- The front half of a waitress figure's long skirt, with an apron, round the base of a restaurant robot.
- Datum: column axis and floor.
- Back half: meets it on an upright plane 20 mm behind the axis. 30 mm wide strips behind both seams join them.
- Torso: its lower edge is at 890 mm and opens 108 mm forward and 138 mm to each side. The skirt's top goes up inside it.
- Base cover inside the hem: 250 mm forward, 246 mm to each side, 116 mm high. The bumper stands out in front, up to 82 mm high.
- Four chassis brackets, 20 mm wide, are bonded inside at about 170 mm height.
- The robot may be 650 mm wide at most.
- Carries only itself, but takes knocks from chairs and splashes.
- 150 a year, on cheap tooling.

A shell 570 mm wide and 808 mm tall at 150 a year suits vacuum forming: one simple tool, and a 3 mm wall of ABS that shrugs off chair knocks and takes paint. The half is 319 mm deep, and with the tool's closed ends the sheet stretches to about 2.2 times its area. So it must start 6 to 7 mm thick: a 3 mm sheet would end at 1.4 mm on average. Forming needs an open shape, so the half is widest at its seam and its sides lean in by 2 degrees from there.

The hem ends at 88 mm, clear above the bumper, and curls in towards the base cover. The top reaches 896 mm and so laps 6 mm inside the torso, which hides the cut edge.

The apron is a panel raised by 3 mm with a 28 degree slope at its border, so it can be masked and painted. Its edge climbs from the middle to the sides. Near the seam a full step would be wider deep in the tool than at the rim and would lock there, so the relief fades to a tenth. Shallow pleats below the waist fade out the same way.

The part in FreeCAD (millimetres):

```python
"""Skirt front."""

import math
import FreeCAD as App
import Part
from FreeCAD import Vector

WALL = 3
SEAM = 0.09  # each half stops this short of its parting, for the bond line
DRAFT = 2  # the sides of each half lean in from its parting by this angle
SPINE = 20  # x of the parting of skirt, torso and head; the skirt's seam is filled and painted over
HEM_Z = 88
WAIST_Z = 890
WAIST_LAP = 6
SKIRT = ((74, -260, 234, 236, 2.5, 0), (89, -279, 255, 257, 2.5, 0), (105, -290, 267, 271, 2.5, 0), (130, -297, 275, 281, 2.5, 0),
         (172, -299, 277, 285, 2.5, 0), (270, -289, 274, 280, 2.5, 0), (410, -263, 259, 263, 2.5, 0), (560, -227, 233, 237, 2.5, 0),
         (690, -186, 202, 204, 2.5, 1), (800, -145, 167, 169, 2.5, 2), (860, -119, 141, 148, 2.5, 1), (904, -96, 114, 130, 2.5, 0))
RELIEF, RELIEF_SLOPE = 3, 28
APRON = ((872, 0), (872, 22), (871, 42), (862, 57), (829, 67), (742, 78), (670, 88), (591, 101), (512, 113), (443, 125), (373, 138), (320, 151), (288, 165), (278, 180))


def through(rows):
    """A function of 0..1 that runs smoothly through the rows."""
    steps = [math.hypot(b[0] - a[0], max(abs(v - u) for u, v in zip(a[1:4], b[1:4]))) for a, b in zip(rows, rows[1:])]
    rates = [[(v - u) / h for u, v in zip(a, b)] for a, b, h in zip(rows, rows[1:], steps)]
    slopes = [*rates, rates[-1]]
    for _ in range(30):
        for k, (g, h) in enumerate(zip(steps, steps[1:]), 1):
            slopes[k] = [(3 * (h * p + g * q) - h * a - g * b) / (2 * (g + h)) for p, q, a, b in zip(rates[k - 1], rates[k], slopes[k - 1], slopes[k + 1])]
        for end, beside in ((0, 1), (-1, -2)):
            slopes[end] = [(3 * p - a) / 2 for p, a in zip(rates[end], slopes[beside])]
    run = [sum(steps[:k]) for k in range(len(steps) + 1)]

    def row(f):
        k = max(sum(r <= f * run[-1] for r in run[:-1]) - 1, 0)
        t, h = (f * run[-1] - run[k]) / steps[k], steps[k]
        return [(1 + 2 * t) * (1 - t) ** 2 * a + t * (1 - t) ** 2 * h * p + t * t * (3 - 2 * t) * b + t * t * (t - 1) * h * q
                for a, b, p, q in zip(rows[k], rows[k + 1], slopes[k], slopes[k + 1])]
    return row


skirt_row = through(SKIRT)


def skin(f, a, depth=0, side=0, e=1e-4):
    """The point at (0..1 up, angle round from the back), a depth under the surface. Sections are widest at the spine."""
    def outer(f, a):
        z, front, back, half, n, pleats = skirt_row(f)
        c, s = math.cos(a), math.sin(a)
        r = (abs(c) ** n + abs(s) ** n) ** (-1 / n) + pleats * math.cos(16 * a) * min(c, 0) ** 2 / half
        x = r * c * (back - SPINE if c > 0 else SPINE - front)
        lean = (side * x or abs(x)) * math.tan(math.radians(DRAFT))
        return Vector(SPINE + x, r * s * (half - lean), z)

    if not depth:
        return outer(f, a)
    normal = (outer(f, a + e) - outer(f, a - e)).cross(outer(f + e, a) - outer(f - e, a)).normalize()
    return outer(f, a) - normal * depth


def level(z):
    """How far up the rows, 0..1, that height lies."""
    low, high = 0, 1
    for _ in range(30):
        f = (low + high) / 2
        low, high = (f, high) if skirt_row(f)[0] < z else (low, f)
    return f


def half_skin(depth, relief=0):
    """The front of the skirt's surface, a depth under the outside. It runs a little past the parting."""
    levels, around = 24, 40
    past, sections = 4, []

    def point(f, a):
        fade = 0.1 + 0.9 * math.cos(a) ** 2  # the apron's edge sinks toward the parting
        return skin(f, a, depth - relief * fade, -1)

    for i in range(levels + 1):
        f = i / levels * (0.25 + 0.75 * i / levels)
        sweep_angle = math.pi + 2 * math.asin(past / abs(point(f, 0).x - SPINE))
        points = [point(f, math.pi + sweep_angle * (k / around - 0.5)) for k in range(around + 1)]
        z = sum(p.z for p in points) / len(points)
        points = [Vector(p.x if 0 < k < around else SPINE + past, p.y, p.z if 0 < i < levels else z) for k, p in enumerate(points)]
        curve = Part.BSplineCurve()
        curve.interpolate(points, Parameters=[float(k) for k in range(around + 1)])
        sections.append(Part.Wire([curve.toShape()]))
    return Part.makeLoft(sections, False, False, False, 8).Faces[0]


def bevel(edge, depth):
    """The sloping band that leads up to a raised panel, which lies above the edge."""
    left = [(level(z), math.radians(a)) for z, a in edge]
    knots = left + [(f, 2 * math.pi - a) for f, a in left[-2:0:-1]]

    def knot(k):
        f, a = knots[k % len(knots)]
        return f, a + 2 * math.pi * (k // len(knots))

    def between(k):
        return [(9 * (b + c) - a - d) / 16 for a, b, c, d in zip(*map(knot, range(k - 1, k + 3)))]

    line = [(skin(*p), skin(*p, 1), p[1]) for k in range(-len(left), len(knots)) for p in (knot(k), between(k))]
    slope, rungs = math.radians(RELIEF_SLOPE), []
    for before, (on, under, a), after in zip(line, line[1:], line[2:]):
        if abs(a - math.pi) >= math.radians(115):
            continue
        out = on - under
        across = out.cross(after[0] - before[0]).normalize()
        rungs.append([on + out * (rise - depth) + across * (rise / math.tan(slope) + depth * math.tan(slope / 2)) for rise in (-2, RELIEF + 1.5)])
    rims = []
    for rim in zip(*rungs):
        curve = Part.BSplineCurve()
        curve.interpolate(list(rim))
        rims.append(Part.Wire([curve.toShape()]))
    return Part.makeLoft(rims, False, True).Faces[0]


def half_body(depth=0):
    """The solid front of the skirt, with its raised panel, shrunk by depth all round."""
    skins = Part.makeCompound([half_skin(depth), half_skin(depth, RELIEF)])
    block = beyond(SKIRT[0][0] + 4, SKIRT[-1][0] - 4, -2)
    layer, core, _ = sorted(block.generalFuse([skins])[0].Solids, key=lambda s: s.Volume)
    pieces = Part.makeCompound([layer, core]).generalFuse([bevel(APRON, depth)])[0]
    *layers, core = sorted(pieces.Solids, key=lambda s: s.Volume)
    panel = max(layers, key=lambda s: sum(v.Z for v in s.Vertexes) / len(s.Vertexes))
    faces = []
    for solid in (core, panel):
        faces += max((shell.Faces for shell in solid.Shells), key=len)
    # the face between core and panel occurs twice and drops out
    return Part.Solid(Part.Shell([f for f in faces if sum(f.isSame(g) for g in faces) == 1]))


def beyond(low, high, gap=SEAM):
    """The room in front of the body's parting, between two heights."""
    return Part.makeBox(800, 1200, high - low, Vector(SPINE - gap - 800, -600, low))


result = half_body().common(beyond(HEM_Z, WAIST_Z + WAIST_LAP)).cut(half_body(WALL))
Part.show(result)
```
